Packs and change drop down a vending cabinet into an opening in its floor, and this piece is the hopper's left-hand side. Positions are x from the cabinet's left face and z from the ground. The hopper's two cheeks have their inner faces 324 apart. A change spout ends above at x = 71, z = 910. The leftmost packs fall between x = 76 and 138. The opening's left edge is at x = 88, and the sheets round it reach from z = 641.5 down to 637.5.

Everything must get through without catching on that edge. A carton weighs up to 0.5 kg and falls from z = 1,466. Dry indoor air; 120 pieces a year.

A flat sheet between the cheeks is enough, if its two ends lie in the right places. The upper edge is at x = 60, z = 895: 11 to the left of the spout's lip and below it, so coins land inside. The lower edge is at x = 100, z = 621. That is 12 inside the opening's edge and 16.5 below the sheets, so nothing can lodge on the rim. The line between them is 277 long and leans 8 degrees from upright, steep enough that packs only glance off.

The hardest knock is 0.5 kg × 9.81 × 0.85 m = 4 J, mostly along the sheet. I use 1.5 mm steel, 324 wide, laser-cut with no bends. It is stitch welded to the cheeks from outside, which leaves the sliding face smooth, and powder coated with them.

The model, in CadQuery:

```python
"""Hopper wall, drawn flat: x runs down the sheet from the middle of its upper edge, y runs across it toward the cheeks, and the sliding face is z = 0."""

import math
import cadquery as cq

SHEET = 1.5
DEPTH = 500
HOPPER_Y = 88
HOPPER_END = 621
HOPPER_WALL = ((60, 895), (100, HOPPER_END))

HOPPER_W = DEPTH - 2 * HOPPER_Y
length = round(math.dist(*HOPPER_WALL))

sheet = (
    cq.Workplane("XY")
    .center(length / 2, 0)
    .rect(length, HOPPER_W)
    .extrude(-SHEET)
)

result = sheet
```
